This central shell of a palm-sized quadcopter (datum on the ground at mid-width, y toward the tail, z up) carries four folding arms on upright axes at (±26.5, −32) and (±24, 29); their hubs are 9.5 mm across, 4 mm high and bored 3.4 mm, with undersides at z 22.1 front and 23.9 rear, swing 125° and 120°, with a sprung ridge below that must click in at both ends. The arms are 7.8 mm wide and fold along the body toward its mid-length; a shoulder on each hub, 5.8 mm in radius and with its face 53° from the arm, ends the swing outward. A canopy closes it at z 26.2, or z 30 ahead of y −36.3; a circuit board at z 22.5 and a belly cover at z 8.2 are held at (±13.2, −7) and (±13.2, 17); a 23 mm wide battery slides in from the tail under z 19.8 to y −13, its barb latching upward at y 35.2; through the deck, the board's contact springs reach the battery at x ±6.8 and a video cable passes at (12.7, −18.2); a camera's 2.4 mm trunnions turn at y −29.4, z 14.1, and this shell must stop its tilt at level and at 45° down; and two 4 mm lamps face forward at x ±17, z 27.5. Any arm may see 7 N at 24 mm; 200,000 yearly.

Nearly everything locates on this shell, so I put the locating features into one ABS moulding, which 200,000 a year easily justifies. Walls are 1 mm, and 1.4 mm at the nose; the recessed side panels leave 0.7 mm, and only 0.45 mm stands over each lamp bore, under the canopy. Only the lamp bores and the nose's recesses face forward, and one slide forms them.

Each pivot post tapers from 3.3 to 3.2 mm and rises past the hub, so the canopy can be screwed down on the post without pinching the arm. A 5 mm shoulder 0.05 mm under the hub takes the rubbing. The ear below is 1.3 mm thick and slotted for the ridge. The open slot lies a little past the stop, which keeps the ridge pushing the arm home. The ends of the side windows are the stops.

Four columns share their axes above and below the deck: upward they carry the board, downward they take the belly cover. Ribs under the deck guide the battery, and a short one at y −13 stops it.

The part in FreeCAD (millimetres):

```python
"""Lower body."""

import math
import FreeCAD as App
import Part
from FreeCAD import Vector

WALL = 1.0
DRAFT = 1
SLOPE = math.tan(math.radians(DRAFT))
PLAY = 0.1
PILOT_D = 1.0
BOSS_D = 2.9
SCREW_L = 5
TIP_ROOM = 0.7
CHIN_Z = 17.5
DECK_Z = 20
BAND_Z = 24.2
SEAM_Z = 26.2
RIM_Z = 30
STEP_Y = -36.3
NOSE_TOP = [(0, -49.1), (12.3, -47), (21.6, -39.4)]
NOSE_FOOT = [(0, -45.4), (11.9, -44.1), (21.2, -36.6)]
NOSE_BACK = [(21.3, -35.2), (19, -31)]
FLANK = [(21, -16.4), (16.5, -12.8), (16.5, 12.8), (19, 15.4)]
TAIL_TOP = [(19.3, 33.2), (12.4, 38.3), (0, 39.5)]
TAIL_FOOT = [(19.3, 32.4), (12.4, 36.2), (0, 36.7)]
TAIL_LAND = 1
BULKHEAD = [(21.4, -33)]
CHIN_TOP = [(9.6, -42.4), (18.5, -30.2)]
CHIN_FOOT = [(9.2, -40), (14.3, -30.3)]
NOSE_WALL = 1.4
DASH = (2.0, 0.7, 0.35)  # length, height, depth
DASH_PITCH = 3.3
DASH_COUNT = 6
DASH_ROWS = (28.7, 26.7)
EYE = [(12.9, 28.5), (12.8, 26.4), (14.8, 24.9), (19.1, 24.9), (20.5, 26.4), (20.5, 28.8), (19.7, 29.7), (15, 29.7)]
EYE_DEPTH = 0.45
CHIN_PANEL = (16, 22.5, 0.3)  # width, top, depth
LAMP_D = 4
LAMP_AT = (17, -36.8, 27.5)  # front of the flange
SIDE_PANEL = (-11.5, -3, 23.2, 0.3)  # from y, to y, top, depth
BUTTON_Y = 3.7
FRONT = (26.5, -32, 0, 1, 91, 125, 5.3, (2.6, 4.2), True)
REAR = (24, 29, 1.8, -1, 89, 120, 1.1, (2.9, 0.05), False)
EAR_R = 5.9
EAR_ARC = (-115, 35)
EAR_EDGE = 143
EAR_REACH = 8
DISC_T = 1.3
HUB_Z = 22.1
HUB_R = 4.75
STOP_ARC = (30, 53)  # back and face of the hub's stop shoulder, in degrees from the arm's axis
POST_D = 3.3
POST_TOP_Z = 27
THRUST_R = 2.5
DETENT_R = (3.5, 4.7)
DETENT = 0.6  # how far the free ridge reaches under the ear's face
DETENT_CREST = 0.7
DETENT_FLANK = 40
DETENT_PRESET = 0.3  # what the tongue stays bent with the arm open, of which the hub's play takes 0.2
EAR_SLOT = (3.75, 4.35, 22)  # radii and angle of the slot between the notches, which the ridge bridges
BEAM_W = 7.8
CAMERA_AT = (0, -24.4, 10.3)
CAMERA_H = 11.8
CAMERA_Y = (-9.5, 1.2)
CAMERA_CHAMFER = 0.7  # round its back
TRUNNION_AT = (-5, 3.8)  # y, z from CAMERA_AT: high and forward, so that the tilting camera stays above z 3
TILT_AT = (0, CAMERA_AT[1] + TRUNNION_AT[0], CAMERA_AT[2] + TRUNNION_AT[1])
TRUNNION_D = 2.4
TRUNNION_X = 10.7
TILT = 45
TILT_STOP = (5, 1.5, 4)  # width, thickness, reach ahead of the axis
CHEEK_X = (9.2, 12)
COLUMN_X = 13.2
COLUMN_Y = (-7, 17)
COLUMN_Z = 8.2
COLUMNS = [(side * COLUMN_X, y) for y in COLUMN_Y for side in (1, -1)]
GUIDE = (11.7, 34.4, 2.7)  # ribs beside the battery: x, rear end, drop
BAY_STOP = (8, 1.2, 2)  # width, thickness, drop
RIB_T = 1.0
DECK_WINDOW = (19, 19, 17)  # width, length, y
VIDEO_WAY = (12.7, -18.2, 5, 6.8)  # opening in the deck: x, y, width, length
BATTERY_AT = (0, -13, 10.1)
CONTACT_X = 6.8
PAD_WINDOW = (4.9, 10)
LATCH_BARB = (45.6, 48.2, 0.9, 5)  # from, to, height, width
LATCH_PLAY = 0.3
BOARD_Z = 22.5
BOARD = (30.2, 47, 0.8)
BOARD_HOLE_D = 1.7
LEAF_WAY = (-4, 9.5)  # opening in the deck: y, length


def polar(r, angle):
    return r * math.cos(math.radians(angle)), r * math.sin(math.radians(angle))


def arc(a, b, c):
    return Part.Arc(a, b, c).toShape()


def polygon(points):
    """A closed polygon."""
    return Part.makePolygon([*points, points[0]])


def inset(points, by):
    """An anticlockwise polygon with every side moved inward."""
    moved = []
    for a, b, c in zip(points[-1:] + points[:-1], points, points[1:] + points[:1]):
        n, m = (Vector(p[1] - q[1], q[0] - p[0], 0).normalize() for p, q in ((a, b), (b, c)))
        shift = (n + m) * (by / (1 + n.dot(m)))
        moved.append((b[0] + shift.x, b[1] + shift.y))
    return moved


def outline(half, z, by=0):
    """The closed outline at height z from its left half, moved inward."""
    whole = half + [(-x, y) for x, y in reversed(half) if x]
    corners = [Vector(x, y, z) for x, y in inset(whole, by)]
    edges = []
    for k, point in enumerate(corners):
        after = (k + 1) % len(corners)
        if not whole[k][0]:
            edges.append(arc(corners[k - 1], point, corners[after]))
        elif whole[after][0]:
            edges.append(Part.makeLine(point, corners[after]))
    return Part.Wire(edges)


def tiers(*wires):
    return Part.makeLoft(list(wires), True, True)


def box(x0, x1, y0, y1, z0, z1):
    return Part.makeBox(abs(x1 - x0), abs(y1 - y0), abs(z1 - z0), Vector(min(x0, x1), min(y0, y1), min(z0, z1)))


def rib(x0, x1, y0, y1, root, tip, slope=0.6 * SLOPE):
    """A block that narrows from its root to its tip."""
    corners = [(min(x0, x1), min(y0, y1)), (max(x0, x1), min(y0, y1)), (max(x0, x1), max(y0, y1)), (min(x0, x1), max(y0, y1))]
    return tiers(*(polygon([Vector(x, y, z) for x, y in inset(corners, abs(z - root) * slope)]) for z in (root, tip)))


def pin(x, y, d, root, tip, slope=0.6 * SLOPE):
    """A round boss or hole of diameter d at its tip, wider at its root."""
    length = abs(tip - root)
    return Part.makeCone(d / 2 + length * slope, d / 2, length, Vector(x, y, root), Vector(0, 0, 1 if tip > root else -1))


def mirrored(solid, normal):
    """The solid's mirror image in a plane through the origin."""
    # mirror() applies a shape's own placement twice; the compound has none
    return Part.makeCompound([solid]).mirror(Vector(0, 0, 0), normal).Solids[0]


def both_sides(*solids):
    return [s for solid in solids for s in (solid, mirrored(solid, Vector(1, 0, 0)))]


def sector(r0, r1, a0, a1, z):
    inner, outer = ([Vector(*polar(r, a), z) for a in (a0, (a0 + a1) / 2, a1)] for r in (r0, r1))
    return Part.Face(Part.Wire([
        arc(*outer),
        Part.makeLine(outer[2], inner[2]),
        arc(*inner[::-1]),
        Part.makeLine(inner[0], outer[0]),
    ]))


def at_knuckle(corner, solid):
    """Takes a solid drawn about the front left pivot's axis to this corner, on the left side."""
    x, y, lift, way = corner[:4]
    return (solid if way > 0 else mirrored(solid, Vector(0, 1, 0))).translated(Vector(x, y, lift))


def ear(z, r):
    """An ear's outline about its pivot: an arc, and two edges that run into the body."""
    start, end = (Vector(*polar(r, a), z) for a in EAR_ARC)
    inner = [p + Vector(*polar((p.x + EAR_REACH) / -math.cos(math.radians(a)), a), 0) for p, a in ((end, EAR_EDGE), (start, EAR_ARC[0] - 90))]
    return Part.Wire([arc(start, Vector(*polar(r, -40), z), end), *(Part.makeLine(a, b) for a, b in zip([end, *inner], [*inner, start]))])


def swing_room(corner, z0, z1, grow=0):
    """What hub and arm sweep about the pivot. Folded, the arm's flank meets one end; open, the hub's shoulder butts on the other, square to the skirt."""
    folded, swing = corner[4:6]

    def level(z):
        more = grow + (z - HUB_Z - 2) * SLOPE
        r, side = HUB_R + PLAY + 0.05 + more, BEAM_W / 2 + 0.02 + more
        turn, stop = math.degrees(math.asin(side / r)), folded - swing - STOP_ARC[1]
        a, b = Vector(*polar(r, folded + turn), z), Vector(*polar(r, stop - math.degrees((0.05 + more) / r)), z)
        clear = b + Vector(*polar(2 * WALL, stop), 0)
        far = [clear, clear + Vector(*polar(10, folded - swing), 0), Vector(16, 13, z), a + Vector(*polar(10, folded), 0)]
        return Part.Wire([arc(a, Vector(-r, 0, z), b), *(Part.makeLine(p, q) for p, q in zip([b, *far], [*far, a]))])

    return tiers(level(z0), level(z1))


def tub(wall=0):
    """The lower body between deck and seam, or the room inside a wall."""
    share = wall / (SEAM_Z - TAIL_LAND - DECK_Z)
    foot = [(a[0] + share * (b[0] - a[0]), a[1] + share * (b[1] - a[1])) for a, b in zip(TAIL_FOOT, TAIL_TOP)]
    levels = ((foot, DECK_Z + wall), (TAIL_TOP, SEAM_Z - TAIL_LAND + 0.3 * wall), (TAIL_TOP, SEAM_Z + bool(wall)))
    return tiers(*(outline(BULKHEAD + FLANK + tail, z, wall + (SEAM_Z - z) * SLOPE) for tail, z in levels))


def nose_band(wall=0, floor=0, over=0):
    """The band under the canopy's rim, or the room inside a wall."""
    levels = []
    for z in (BAND_Z + floor, RIM_Z + over):
        f = (z - BAND_Z) / (RIM_Z - BAND_Z)
        front = [(a[0] + f * (b[0] - a[0]), a[1] + f * (b[1] - a[1])) for a, b in zip(NOSE_FOOT, NOSE_TOP)]
        back = [(x + (f - 1) * 0.2, y) for x, y in NOSE_BACK]
        levels.append(outline(front + back[:1] + [(back[1][0], back[1][1] + 2 * wall + 0.2 * f * bool(wall))], z, wall))
    return tiers(*levels)


def chin(wall=0):
    return tiers(outline(CHIN_FOOT, CHIN_Z + wall, wall), outline(CHIN_TOP, BAND_Z + 0.2 + 1.5 * wall, wall))


def lamp_bore():
    return Part.makeCylinder((LAMP_D + PLAY) / 2, 14, Vector(*LAMP_AT), Vector(0, -1, 0))


def nose_recesses():
    """Two rows of dashes and the two eyes round the lamps."""
    length, height, depth = DASH
    r = height / 2
    half = length / 2 - r
    dashes = []
    for z in DASH_ROWS:
        for k in range(DASH_COUNT):
            x = (k - (DASH_COUNT - 1) / 2) * DASH_PITCH
            a, b = Vector(x - half, -40, z - r), Vector(x + half, -40, z - r)
            c, d = Vector(x + half, -40, z + r), Vector(x - half, -40, z + r)
            slot = Part.Wire([
                Part.makeLine(a, b),
                arc(b, Vector(x + length / 2, -40, z), c),
                Part.makeLine(c, d),
                arc(d, Vector(x - length / 2, -40, z), a),
            ])
            dashes.append(Part.Face(slot).extrude(Vector(0, -15, 0)))
    dashes = Part.makeCompound(dashes).cut(nose_band(depth))
    eye = Part.Face(polygon([Vector(x, -35.5, z) for x, z in EYE])).extrude(Vector(0, -15, 0))
    eye = eye.cut(nose_band(EYE_DEPTH))
    return [*dashes.Solids, *both_sides(*eye.Solids)]


def detent_ridge(r0, r1, top, crest=DETENT_CREST, depth=DETENT):
    """The detent's ridge along +x, reaching so deep below z = 0."""
    face = DETENT_CREST / 2 + DETENT / math.tan(math.radians(DETENT_FLANK))
    half = [(crest / 2, -depth), (face, 0), (face + 0.02, top)]
    profile = polygon([Vector(r0, y, z) for y, z in half + [(-y, z) for y, z in half[::-1]]])
    return Part.Face(profile).extrude(Vector(r1 - r0, 0, 0))


def detent_notches(corner):
    """The slots in a lower ear. Folded, the tongue rests; the other notch lies a little past the open stop, so that the ridge stays on its flank and presses the arm home."""
    folded, swing = corner[4:6]
    r0, r1, slope = DETENT_R[0] - 0.2, DETENT_R[1] + 0.15, math.tan(math.radians(DETENT_FLANK))
    notch = detent_ridge(r0, r1, 0.3, WALL, DETENT - (WALL - DETENT_CREST) / 2 * slope)
    notch = notch.fuse(box(r0, r1, -WALL / 2, WALL / 2, -DISC_T - 0.5, 0)).removeSplitter().Solids[0]
    origin, up = Vector(0, 0, 0), Vector(0, 0, 1)
    slots = [notch.rotated(origin, up, folded), notch.translated(Vector(0, -DETENT_PRESET / slope, 0)).rotated(origin, up, folded - swing)]
    between = sector(*EAR_SLOT[:2], *(folded - swing / 2 + way * EAR_SLOT[2] / 2 for way in (-1, 1)), 0.3)
    between = between.extrude(Vector(0, 0, -DISC_T - 0.8))
    return [slot.translated(Vector(0, 0, DECK_Z + DISC_T)) for slot in (*slots, between)]


def tilt_stops():
    """A rib under the chin meets the level camera's top; a pad under the deck meets the chamfer of its back, tilted fully down."""
    width, thick, reach = TILT_STOP
    _, y, z = TILT_AT
    top, behind = CAMERA_H / 2 - TRUNNION_AT[1], CAMERA_Y[1] - CAMERA_CHAMFER - TRUNNION_AT[0]
    edge = App.Rotation(Vector(0, 0, 1), TILT).multVec(Vector(behind, top - behind * 0.6 * SLOPE, 0))
    return [box(-width / 2, width / 2, y - reach, y - reach + thick, z + top - 0.02, CHIN_Z + 0.2), box(-width / 2, width / 2, y + edge.x, y + edge.x + thick, z + edge.y, DECK_Z + 0.2)]


def trunnion_seat():
    return Part.makeCylinder((TRUNNION_D + PLAY) / 2, 2 * (TRUNNION_X + PLAY), Vector(-TRUNNION_X - PLAY, *TILT_AT[1:]), Vector(1, 0, 0))


def opening(x, y, width, length, r=0):
    """A cutter through the deck, centred on x and y, with corners of radius r."""
    hole = box(x - width / 2, x + width / 2, y - length / 2, y + length / 2, DECK_Z - 0.2, DECK_Z + WALL + 0.2)
    if not r:
        return hole
    return hole.makeFillet(r, [e for e in hole.Edges if e.BoundBox.ZLength > WALL])


floor = DECK_Z + WALL
ears = []
for corner in (FRONT, REAR):
    top = SEAM_Z - corner[2]
    ears += both_sides(at_knuckle(corner, tiers(ear(DECK_Z, EAR_R - (top - DECK_Z) * SLOPE), ear(top, EAR_R))))
body = tub().fuse([nose_band(), chin()]).removeSplitter()
body = body.fuse(ears).removeSplitter()
body = body.cut([tub(WALL), nose_band(NOSE_WALL, WALL, 1), chin(WALL)])

# lamp holders
x, y, z = LAMP_AT
holder = rib(x - LAMP_D / 2 - WALL - 0.1, 23, -46, y, BAND_Z + WALL / 2, RIM_Z + 1).common(nose_band(NOSE_WALL - 0.3))
body = body.fuse(both_sides(*holder.Solids)).removeSplitter()
body = body.cut(box(-25, 25, STEP_Y, 0, SEAM_Z, 40))
body = body.cut(nose_recesses() + both_sides(lamp_bore()))
width, top, depth = CHIN_PANEL
body = body.cut(box(-width / 2, width / 2, -50, -38, CHIN_Z - 1, top).cut(chin().translated(Vector(0, depth, -0.01))))
y0, y1, top, depth = SIDE_PANEL
body = body.cut(both_sides(rib(FLANK[1][0] - depth - 0.1, 19, y0, y1, DECK_Z - 0.5, top, SLOPE)))

# knuckles: window with its two stops, detent slots, pivot post
for corner in (FRONT, REAR):
    body = body.cut(both_sides(at_knuckle(corner, swing_room(corner, DECK_Z + DISC_T, SEAM_Z + 1))))
    body = body.cut(both_sides(*(at_knuckle(corner, notch) for notch in detent_notches(corner))))
    post = pin(0, 0, POST_D - 0.1, HUB_Z - 0.5, POST_TOP_Z)
    post = post.makeChamfer(0.2, [e for e in post.Edges if e.BoundBox.ZMin > POST_TOP_Z - 0.01])
    post = post.fuse(pin(0, 0, 2 * THRUST_R, DECK_Z + DISC_T / 2, HUB_Z - 0.05))
    post = post.cut(pin(0, 0, PILOT_D, POST_TOP_Z + 1, POST_TOP_Z + WALL - SCREW_L - TIP_ROOM))
    body = body.fuse(both_sides(at_knuckle(corner, post.Solids[0])))

# columns: the flight board above, the belly below
for x, y in COLUMNS:
    body = body.fuse([pin(x, y, BOSS_D, floor - 0.2, COLUMN_Z), pin(x, y, BOSS_D + 0.3, floor - 0.2, BOARD_Z)])
    body = body.cut(pin(x, y, PILOT_D, COLUMN_Z - 1, COLUMN_Z - WALL + SCREW_L + TIP_ROOM))
for x, y in (COLUMNS[0], COLUMNS[3]):
    body = body.cut(pin(x, y, PILOT_D, BOARD_Z + 1, BOARD_Z + BOARD[2] - SCREW_L - TIP_ROOM))
body = body.fuse([pin(x, y, BOARD_HOLE_D - 0.25, BOARD_Z - 0.2, BOARD_Z + BOARD[2] + 0.4, 0.05) for x, y in COLUMNS[1:3]])
body = body.fuse(pin(0, BUTTON_Y, 2, floor - 0.2, BOARD_Z))

# fingers that hold the camera's trunnions, and the stops for both ends of its tilt
_, y, z = TILT_AT
finger = rib(CHEEK_X[0] + 0.05, TRUNNION_X + 0.1, y - 1.85, y + 1.85, DECK_Z + 0.2, z + 0.1).cut(trunnion_seat())
body = body.fuse(both_sides(*finger.Solids))
body = body.fuse(tilt_stops())

# the battery's side guides and its end stop
x, end, drop = GUIDE
body = body.fuse(both_sides(rib(x, x + RIB_T, BATTERY_AT[1], end, DECK_Z + 0.2, DECK_Z - drop)))
width, thick, drop = BAY_STOP
body = body.fuse(box(-width / 2, width / 2, BATTERY_AT[1] - thick, BATTERY_AT[1], DECK_Z - drop, DECK_Z + 0.2))

# openings in the deck: battery contacts, latch, video cable, cooling
body = body.cut([
    opening(CONTACT_X, LEAF_WAY[0], PAD_WINDOW[0], LEAF_WAY[1], 0.5),
    opening(-CONTACT_X, LEAF_WAY[0], PAD_WINDOW[0], LEAF_WAY[1], 0.5),
    opening(0, BATTERY_AT[1] + (LATCH_BARB[0] + LATCH_BARB[1]) / 2, LATCH_BARB[3] + 1, LATCH_BARB[1] - LATCH_BARB[0] + 2 * LATCH_PLAY),
    opening(*VIDEO_WAY, 1),
    opening(0, DECK_WINDOW[2], *DECK_WINDOW[:2], 2),
])

result = body.removeSplitter()
Part.show(result)
```
